Background: the electrics of a mug press sit in a steel box, 34 mm above the bench. The box's floor has an opening for service, and this part closes it.

Measured from the centre of the opening:
- The opening is 92 mm front to back and 192 mm wide.
- The floor has four M4 threads, 35 mm to the front and back and 104 mm to each side.
- The machine's side plates have flanges below the floor, with their edges 115 mm to each side. The part must drop straight down between them with the frame assembled.
- It must let warm air through but keep fingers out.
- It is exposed metal near mains wiring, so an earth wire with an M4 ring terminal must bolt to its inner side.
- 3,000 a year.

The flanges leave 230 mm, so the plate is 224 mm wide and drops through with 3 mm on each side. Front to back it measures 106 mm. It overlaps the opening by 7 mm along its long edges and by 16 mm at the ends, where the screws are.

It carries only itself, so 1.2 mm DC01 is enough, laser-cut flat and powder-coated. There are no folds to catch on the way out.

Nine slots, 50 × 3 mm on a 12 mm pitch, give about 1,300 mm² for air and are too narrow for a finger. The four screw holes are 4.5 mm.

A 4 mm hole takes a pressed earth stud. It lies beyond the last slot and well inside the opening, so the terminal and its nut clear the floor. The stud's seat is masked from the powder, since paint would insulate it.

The part in CadQuery (millimetres):

```python
"""Hatch, inner side up, its underside at z = 0. The centre of the opening is at x = 71, y = 0; x runs to the rear."""

import cadquery as cq

SKIN_T = 1.2
HATCH_X = 71
HATCH_SIZE = (106, 224)
HATCH_SCREWS = [(HATCH_X + x, y) for x in (-35, 35) for y in (-104, 104)]
HATCH_EARTH = (90, 72)

hatch = (
    cq.Workplane("XY", origin=(HATCH_X, 0, 0))
    .box(*HATCH_SIZE, SKIN_T, centered=(True, True, False))
    .edges("|Z")
    .fillet(4)
    .faces(">Z")
    .workplane(origin=(HATCH_X, 0, 0))
    .rarray(1, 12, 1, 9)  # vents
    .slot2D(50, 3)
    .cutThruAll()
    .faces(">Z")
    .workplane(origin=(0, 0, 0))
    .pushPoints(HATCH_SCREWS)
    .hole(4.5)
    .faces(">Z")
    .workplane(origin=(0, 0, 0))
    .pushPoints([HATCH_EARTH])
    .hole(4)
)

result = hatch
```
